- Joins a robot's elbow joint J3 to its forearm roll joint J4, and houses both motors. It hangs 650 mm out from the shoulder, so weight counts.
- Datum: J3 axis along y, x forward, z up. J4's axis runs along x at z = 200.
- J3 reducer: Ø133 flange at y = −92, twelve M5 on a 123 circle, Ø113 body behind. The lower arm begins at y = −119.
- J3 motor: 80 square, flange at y = −43, pilot Ø70, four M5 on a 90 circle.
- Forearm bearing 120 × 15, front face at x = 182, eight M5 on a 105 circle. J4 reducer: Ø92 flange at x = 138, twelve M4 on an 83 circle, Ø74 body behind. The tail of its hollow shaft runs in a 35 × 47 × 7 bearing, flush with the back at x = 5.
- J4 motor: 60 square, 115 long, from x = 5 at z = 133; belt behind.
- Covers, held by M4 screws, close the barrel at y = 60, the back at x = 5 and the sides at y = ±61.
- A Ø32 buffer on the arm, 96 from J3 and reaching to y = −102, must be met just past −16° and 109° from x.
- Loads: 610 Nm about J3, 400 Nm on the bearing.
- Splash; 300 yearly.

Two bores at right angles, with motors inside, call for a hollow casting, and the lever arm for aluminium: A356, sand-cast with cores, then milled from four sides.

The J3 barrel is Ø160, tapering to Ø144. It leaves about 10 mm of wall round the reducer's flange and ends at y = −117, 2 mm from the arm. The upper body is 116 wide with 6 mm walls. The nose is Ø132, 6 mm round the bearing.

The J3 screws drive by friction: 610 / 0.0615 / 12 = 830 N each, or 5.5 kN of preload at 0.15. M5 of class 12.9 gives that, with 9 mm in the aluminium. On the nose, 4 × 400 / (8 × 0.105) = 1.9 kN per screw is easy.

Inside, the boss round the J4 reducer stops at x = 123, 3 mm from the J4 motor's end. Two cast lugs on the barrel, out to radius 99, meet the buffer. The front one starts at y = −70, undercut from the mould's parting at y = 0, so an outside core must form its back. Side windows support the core and give access to the leads.

The part in build123d (millimetres):

```python
"""Elbow housing."""

import math
from collections import namedtuple
from functools import cache
from build123d import *

def facing(normal, x_dir):
    """Planes that look one way, by the point that they pass through."""
    return lambda x=0, y=0, z=0: Plane((x, y, z), x_dir=x_dir, z_dir=normal)


top, under = facing((0, 0, 1), (1, 0, 0)), facing((0, 0, -1), (1, 0, 0))
far, near = facing((0, 1, 0), (1, 0, 0)), facing((0, -1, 0), (1, 0, 0))
front, rear = facing((1, 0, 0), (0, 1, 0)), facing((-1, 0, 0), (0, 1, 0))


def polar(radius, degrees):
    return radius * math.cos(math.radians(degrees)), radius * math.sin(math.radians(degrees))


def ring(circle, count, start=0):
    return tuple(polar(circle / 2, start + 360 * k / count) for k in range(count))


def grid(xs, ys):
    return tuple((x, y) for x in xs for y in ys)


def oblong(width, height, radius, x=0, y=0):
    """The corners (x, y, radius) of a rounded rectangle."""
    return [(x + i * width / 2, y + j * height / 2, radius) for i, j in ((-1, -1), (1, -1), (1, 1), (-1, 1))]


Screws = namedtuple("Screws", "m length grip points standard", defaults=[((0, 0),), "ISO4762"])
Motor = namedtuple("Motor", "frame body cap_d cap flange pilot spigot shaft_d shaft key socket screws end_screw")
Reducer = namedtuple("Reducer", "flange_d body_d rear_d output_d nose flange_from flange_to length hole floor bore case_screws output_screws")
Bearing = namedtuple("Bearing", "bore outside width")
J2_X, J2_Z = 170, 490
ARM_LENGTH = 650
ELBOW_RISE = 200
FORE_LENGTH = 705
DRAFT, STOCK = 1.5, 3  # of castings
LEAD_IN = 0.5
FLOAT = 0.015
SEAL_LEAD_IN, SEAL_LEAD_ANGLE = 1.2, 30  # a side, where an O-ring is pushed into a bore
MARK_LENGTH, MARK_WIDTH, MARK_DEPTH = 22, 6.35, 2.5  # zero marks: a gauge key enters the slots of both links when an axis is at its zero
END_PLAY = 0.3  # behind a support bearing's outer ring: the reducer alone locates each shaft
PITCH = {3: 0.5, 4: 0.7, 5: 0.8, 6: 1, 8: 1.25, 10: 1.5}
SHEET = 3.04
CENTRE = ((0, 0),)
J3_MOTOR = Motor(80, 110, 56, 28, 9, 70, 3, 19, 35, 22, 10, Screws(5, 16, 9, ring(90, 4, 45)), Screws(5, 45, 34))
J3_REDUCER = Reducer(133, 113, 113, 94, 7, 26, 42, 60, 32, 10, 0, Screws(5, 25, 16, ring(123, 12, 15)), Screws(8, 35, 20, ring(68, 8)))
J4_REDUCER = Reducer(92, 92, 74, 55, 26, 26, 38, 50, 44, 16, 29, Screws(4, 20, 12, ring(83, 12, 15)), Screws(5, 25, 17, ring(42, 8, 22.5)))
SHAFT_BEARING = Bearing(35, 47, 7)
FORE_BEARING = Bearing(55, 120, 15)
FORE_OUTER_SCREWS = Screws(5, 20, 9.5, ring(105, 8, 22.5))
PLUG = Screws(8, 8, 0, standard="ISO4026")  # grease goes in on a reducer's motor side and out behind its output; taper plugs set in sealant, drawn as set screws
DRUM_HEIGHT = 180
BASE_RIM = top(z=DRUM_HEIGHT)
TURRET_Z = 183
SHOULDER_NEAR = near(J2_X, -46, J2_Z)
ARM_FAR = -120
HUB_FAR = -49
HUB_INNER = far(y=HUB_FAR)
HEAD_INNER = far(y=ARM_FAR + 1, z=ARM_LENGTH)
BARREL_R, BARREL_END_R, ELBOW_HALF, ELBOW_WALL = 80, 72, 58, 6
BARREL_NEAR, BARREL_FAR = near(y=-117), far(y=60)
BARREL_SEAT, BARREL_ROOM = [(135, 25), (J3_REDUCER.rear_d, 44)], (104, 56)
J3_MOTOR_PAD, BARREL_MOUTH_D = far(y=-43), 114
J3_MOTOR_SEAT = [(J3_MOTOR.pilot, J3_MOTOR.spigot + 1), (44, 22)]
J3_PLUG_Y, J3_PLUG_ANGLE = -67, 150
ELBOW_BACK = rear(x=5, z=ELBOW_RISE)
ELBOW_SIDE = [(-34, 60, 0), (0, 0, 0), (72, 16, 0), (108, 71, 120), (166, 132, 30), (166, 195, 0), (118, 195, 0), (118, 262, 20), (1, 262, 0), (1, 89, 0)]
NOSE_BOSS_D, NOSE_BOSS_X = 112, 123  # round the J4 reducer's seat, inside, clear of the J4 motor's end
ELBOW_ROOM = [(-8, 50, 0), (70, 30, 0), (103, 76, 120), (150, 126, 10), (150, 165, 0), (NOSE_BOSS_X, 165, 0), (NOSE_BOSS_X, 195, 0), (111, 195, 0), (111, 255, 10), (16, 255, 6), (16, 86, 10)]
NOSE_R, NOSE_FROM, NOSE = 66, 112, front(x=182, z=ELBOW_RISE)
NOSE_SEAT = [(FORE_BEARING.outside, FORE_BEARING.width), (J4_REDUCER.flange_d + 2, 44), (J4_REDUCER.rear_d, 61)]
TOP_PADS, TOP_PAD_HALF = (oblong(74, 24, 5, 55, 259), oblong(40, 40, 5, 120, 254)), 42
J3_LUGS, J3_LUG_R = ((-5, 26), (76, 98.5)), 99  # degrees from x
SIDE_PADS = (near(63, -61, 180), far(63, 61, 180))
SIDE_COVER_SIZE = (86, 100, 9)
SIDE_WINDOW = (56, 70, 12)
SIDE_SCREWS = Screws(4, 16, 9, grid((-35, 35), (-42, 42)))
CAP_SCREWS = Screws(4, 50, 42, ring(126, 4, 45))
REAR_SCREWS = Screws(4, 20, 12, ((-51, 98), (51, 98), (-44, -44), (44, -44)))
BACK_SEAT = [(SHAFT_BEARING.outside + FLOAT, SHAFT_BEARING.width + END_PLAY), (43, 14)]
BACK_FACE = (140, 188, 10, 0, 15)  # milled for the cover
LEAD_HOLE_AT = (41, 16)
LEAD_HOLE_D = 20
J4_CENTRES = 67
PLATE_SCREWS = Screws(4, 10, SHEET, grid((-15, 15), (-35.5, 35.5)))
MOTOR_WINDOW = (68, 63, 4)
FORK_SIDES = (near(y=-66), far(y=66))
WRIST_HALF = 46
WRIST_DRIVE = far(y=WRIST_HALF)
ADAPTER_FACE = 11


def outline(corners):
    """A face in XY from corners (x, y) or (x, y, radius); radii shrink where a side is too short for them."""
    points = [Vector(c[0], c[1]) for c in corners]
    count = len(points)
    sides = [points[(k + 1) % count] - points[k] for k in range(count)]
    ways = [side.normalized() for side in sides]
    halves = [math.acos(max(-1, min(1, ways[k - 1].dot(ways[k])))) / 2 for k in range(count)]
    wanted = [(c[2] if len(c) > 2 else 0) * math.tan(h) for c, h in zip(corners, halves)]
    room = [min(1, side.length / max(wanted[k] + wanted[(k + 1) % count], 1e-9)) for k, side in enumerate(sides)]
    cuts = [wanted[k] * min(room[k - 1], room[k]) for k in range(count)]
    edges = []
    for k, point in enumerate(points):
        start, end = point + ways[k] * cuts[k], points[(k + 1) % count] - ways[k] * cuts[(k + 1) % count]
        if cuts[k] > 1e-6:
            middle = point + (ways[k] - ways[k - 1]).normalized() * cuts[k] * math.tan(halves[k] / 2)
            edges.append(Edge.make_three_point_arc(point - ways[k - 1] * cuts[k], middle, start))
        if (end - start).length > 1e-6:
            edges.append(Edge.make_line(start, end))
    face = Face(Wire(edges))
    return face if face.normal_at().Z > 0 else -face


def slab(plane, corners, above, below=0, edge=0, draft=DRAFT, keep=lambda edge: False):
    """A cast body, drafted to both sides of the plane; the edges of its ends are rounded, but for those to keep."""
    with BuildPart() as body:
        face = plane * outline(corners)
        for side, length in ((face, above), (-face, below)):
            if length:
                extrude(side, length, taper=draft)
        if edge:
            ends = body.faces().filter_by(plane).sort_by(Axis(plane.origin, plane.z_dir))
            fillet([e for end in ([ends[-1], ends[0]] if below else [ends[-1]]) for e in end.edges() if not keep(e)], edge)
    return body.part


def revolved(profile, plane=Plane.XY):
    """A solid of revolution about the plane's normal, from corners (radius, height)."""
    return plane.location * Solid.revolve(Plane.XZ * outline(profile), 360, Axis.Z)


def turned(profile, plane=Plane.XY, mode=Mode.ADD):
    revolve(plane.location * (Plane.XZ * outline(profile)), Axis(plane.origin, plane.z_dir), mode=mode)


def prism(plane, corners, height, mode=Mode.ADD):
    """An outline extruded from the plane, along its normal or, with a negative height, against it."""
    extrude(plane * outline(corners), height, dir=plane.z_dir, mode=mode)


def disc(d, start, end, edge=0):
    return [(0, start), (d / 2, start), (d / 2, end, edge), (0, end)]


def at(plane, point, height=0):
    """The plane, moved to a point on it and along its normal."""
    return Plane(plane.from_local_coords((*point, height)), x_dir=plane.x_dir, z_dir=plane.z_dir)


def sunk(plane, profile, points=CENTRE):
    add([revolved(profile, at(plane, point)) for point in points], mode=Mode.SUBTRACT)


def faced(plane, d, points=CENTRE, height=2 * STOCK):
    """Takes the stock off a round face."""
    sunk(plane, disc(d, 0, height), points)


def pocketed(plane, size, depth, height=2 * STOCK):
    prism(plane.offset(height), oblong(*size), -height - depth, Mode.SUBTRACT)


def bored(plane, steps):
    """A stepped bore, each step (diameter, depth from the plane) with a lead-in."""
    profile, level = [(0, 0)], 0
    for d, depth in steps:
        profile += [(d / 2 + LEAD_IN, -level), (d / 2, -level - LEAD_IN), (d / 2, -depth)]
        level = depth
    sunk(plane, [*profile, (0, -level)])


def seal_lead_in(plane, d):
    depth = SEAL_LEAD_IN / math.tan(math.radians(SEAL_LEAD_ANGLE))
    sunk(plane, [(0, 0), (d / 2 + SEAL_LEAD_IN, 0), (d / 2, -depth), (0, -depth)])


def spoke(plane, degrees, radius):
    """The plane, moved out along a radius, with its x along that radius."""
    return Plane(plane.from_local_coords((*polar(radius, degrees), 0)), x_dir=plane.from_local_coords((*polar(1, degrees), 0)) - plane.origin, z_dir=plane.z_dir)


ZERO_MARKS = {"J1": (spoke(BASE_RIM, 90, 175), spoke(under(z=TURRET_Z), -90, 175)), "J2": (spoke(SHOULDER_NEAR, 200, 96), spoke(HUB_INNER, -200, 88)),
              "J3": (spoke(HEAD_INNER, 180, 63), spoke(BARREL_NEAR, 180, 73)), "J4": (spoke(NOSE, 0, 64), spoke(under(), 0, 71)),
              "J5": (spoke(at(FORK_SIDES[1], (FORE_LENGTH, 0)), 0, 67.5), spoke(WRIST_DRIVE, 0, 67.5)), "J6": (spoke(top(z=ADAPTER_FACE), 90, 53.5),)}


def zero_mark(plane, depth=MARK_DEPTH):
    prism(plane, oblong(MARK_LENGTH, MARK_WIDTH, MARK_WIDTH / 2), -depth, Mode.SUBTRACT)


def drill_point(d):
    return d / 2 / math.tan(math.radians(59))


def drilled(plane, d, depth, points=CENTRE):
    sunk(plane, [(0, 0), (d / 2, 0), (d / 2, -depth), (0, -depth - drill_point(d))], points)


def tap_drill(m):
    return round(m - PITCH[m] + 0.01, 1)


def thread_depths(screws):
    """Depths of the thread and of the drilled hole under it."""
    thread = math.ceil(screws.length - screws.grip + 1.6 * PITCH[screws.m])
    return thread, thread + round(4 * PITCH[screws.m]) / 2


def tapped(plane, screws, through=0):
    """Threads for the screws: blind, or through a wall of that thickness."""
    r, core = screws.m / 2, tap_drill(screws.m) / 2
    thread, hole = thread_depths(screws)
    blind = [(0, 0), (r, 0), (r, -thread), (core, -thread), (core, -hole), (0, -hole - drill_point(2 * core))]
    sunk(plane, disc(screws.m, 0, -through) if through else blind, screws.points)


def cored(steps, plane):
    """The rough hole that a core leaves for a stepped bore."""
    profile, level = [(0, 2 * STOCK)], -2 * STOCK
    for d, depth in steps:
        profile += [(d / 2 - STOCK, -level), (d / 2 - STOCK, STOCK - depth)]
        level = depth - STOCK
    return revolved([*profile, (0, -level)], plane)


def radial(plane, degrees, radius, height):
    """A plane that looks outward from the plane's axis."""
    return Plane(plane.from_local_coords((*polar(radius, degrees), height)), x_dir=plane.z_dir, z_dir=plane.from_local_coords((*polar(1, degrees), 0)) - plane.origin)


J3_PLUG_SEAT = radial(near(), J3_PLUG_ANGLE, BARREL_R - 1, -J3_PLUG_Y)


def grease_port(seat, depth):
    """A plug's thread, and the way from it into the gear room."""
    thread = thread_depths(PLUG)[0]
    sunk(seat, [(0, 2), (PLUG.m / 2, 2), (PLUG.m / 2, -thread), (tap_drill(PLUG.m) / 2, -thread), (tap_drill(PLUG.m) / 2, -depth), (0, -depth)])


def lug_side(start, end):
    return [(*polar(BARREL_R - 8, start), 0), (*polar(J3_LUG_R, start), 4), (*polar(J3_LUG_R, end), 4), (*polar(BARREL_R - 8, end), 0)]


@cache
def elbow_outer():
    near_y, far_y, nose_x = STOCK - BARREL_NEAR.origin.Y, BARREL_FAR.origin.Y + STOCK, NOSE.origin.X + STOCK
    with BuildPart() as elbow:
        add(slab(near(), ELBOW_SIDE, ELBOW_HALF, ELBOW_HALF, edge=12, keep=lambda e: e.center().X < 5 or e.center().Z < 20 or (e.center().X > 110 and 160 < e.center().Z < 196)))
        turned([(0, near_y), (BARREL_R - 2.5, near_y), (BARREL_R, 0), (BARREL_END_R, -far_y), (0, -far_y)], near())
        turned([(0, NOSE_FROM - 6), (NOSE_R - 10, NOSE_FROM - 4), (NOSE_R, NOSE_FROM + 2, 8), (NOSE_R, nose_x), (0, nose_x + 8)], front(z=ELBOW_RISE))
        for pad in TOP_PADS:
            add(slab(near(), pad, TOP_PAD_HALF, TOP_PAD_HALF, edge=3))
        add(slab(near(y=-70), lug_side(*J3_LUGS[0]), 45, edge=2))
        add(slab(near(), lug_side(*J3_LUGS[1]), 115, edge=2, draft=1.1))
        for pad in SIDE_PADS:
            add(slab(pad.offset(-12), oblong(*SIDE_COVER_SIZE), 12 + STOCK, draft=2))
    return elbow.part


def motor_window():
    return oblong(MOTOR_WINDOW[1], MOTOR_WINDOW[0], MOTOR_WINDOW[2], 0, J4_CENTRES)


@cache
def elbow_room():
    inner = ELBOW_HALF - ELBOW_WALL
    floor, mouth_r, wide_r = J3_MOTOR_PAD.origin.Y, BARREL_MOUTH_D / 2, BARREL_R - ELBOW_WALL - 3
    with BuildPart() as room:
        prism(near(y=inner), ELBOW_ROOM, 2 * inner)
        fillet(room.edges().filter_by(Plane.XZ).filter_by(lambda e: e.center().Z > 45 and not (e.center().X > 108 and 135 < e.center().Z < 196)), 5)
        turned(disc(NOSE_BOSS_D, NOSE_BOSS_X, NOSE.origin.X), front(z=ELBOW_RISE), Mode.SUBTRACT)
        turned(disc(2 * BARREL_R - 10, floor - 1, -80), far(), Mode.SUBTRACT)
        turned(disc(2 * BARREL_END_R + 4, BARREL_FAR.origin.Y - 16, 80), far(), Mode.SUBTRACT)
        for point in SIDE_SCREWS.points:
            for pad in SIDE_PADS:
                turned(disc(13, 0, -16, 3), at(pad, point), Mode.SUBTRACT)
        for point in REAR_SCREWS.points:
            turned(disc(13, 0, -17, 3), at(ELBOW_BACK, point), Mode.SUBTRACT)
        turned([(0, floor + STOCK), (mouth_r - 2, floor + STOCK), (mouth_r, floor - 2), (wide_r, floor - 2, 5), (wide_r, 0), (wide_r - 5, 36, 10), (mouth_r, 44), (mouth_r, 70), (0, 70)], far())
        add(cored([*BARREL_SEAT, (BARREL_ROOM[0] + 2 * STOCK, BARREL_ROOM[1] + STOCK), (J3_MOTOR_SEAT[1][0], 90)], BARREL_NEAR))
        add(cored([*NOSE_SEAT[:2], (J4_REDUCER.rear_d, 70)], NOSE))
        turned([(0, NOSE_FROM - 4), (NOSE_R - 18, NOSE_FROM - 2), (NOSE_R - 15, NOSE_BOSS_X, 4), (0, NOSE_BOSS_X)], front(z=ELBOW_RISE))
        for pad in SIDE_PADS:
            prism(pad.offset(-20), oblong(*SIDE_WINDOW), 20 + 2 * STOCK)
        prism(ELBOW_BACK.offset(-16), motor_window(), 24)
        prism(ELBOW_BACK.offset(-16), oblong(20, 18, 4, 30, J4_CENTRES), 24)
    return room.part


def j4_plate_plane():
    return Plane(at(ELBOW_BACK, (0, J4_CENTRES)).origin, x_dir=(0, 0, 1), z_dir=ELBOW_BACK.z_dir)


with BuildPart() as elbow:
    add(elbow_outer())
    add(elbow_room(), mode=Mode.SUBTRACT)
    faced(BARREL_NEAR, 2 * BARREL_R + 4)
    bored(BARREL_NEAR, BARREL_SEAT)
    seal_lead_in(BARREL_NEAR.offset(-BARREL_SEAT[0][1]), J3_REDUCER.rear_d)
    tapped(BARREL_NEAR.offset(-BARREL_SEAT[0][1]), J3_REDUCER.case_screws)
    faced(BARREL_FAR, 2 * BARREL_R)
    tapped(BARREL_FAR, CAP_SCREWS)
    faced(J3_MOTOR_PAD, BARREL_MOUTH_D - 1)
    bored(J3_MOTOR_PAD, J3_MOTOR_SEAT)
    tapped(J3_MOTOR_PAD, J3_MOTOR.screws)
    faced(NOSE, 2 * NOSE_R + 4, height=12)
    bored(NOSE, NOSE_SEAT)
    tapped(NOSE.offset(-NOSE_SEAT[0][1]), FORE_OUTER_SCREWS)
    seal_lead_in(NOSE.offset(-NOSE_SEAT[1][1]), J4_REDUCER.rear_d)
    tapped(NOSE.offset(-NOSE_SEAT[1][1]), J4_REDUCER.case_screws)
    pocketed(ELBOW_BACK, BACK_FACE, 0, 26)
    bored(ELBOW_BACK, BACK_SEAT)
    drilled(ELBOW_BACK, LEAD_HOLE_D, 12, (LEAD_HOLE_AT,))
    tapped(ELBOW_BACK, REAR_SCREWS)
    tapped(j4_plate_plane(), PLATE_SCREWS, through=13)
    for pad in SIDE_PADS:
        pocketed(pad, (SIDE_COVER_SIZE[0] + 3, SIDE_COVER_SIZE[1] + 3, 10), 0)
        tapped(pad, SIDE_SCREWS)
    grease_port(J3_PLUG_SEAT, 30)
    zero_mark(ZERO_MARKS["J3"][1])
    zero_mark(ZERO_MARKS["J4"][0])

result = elbow.part
```
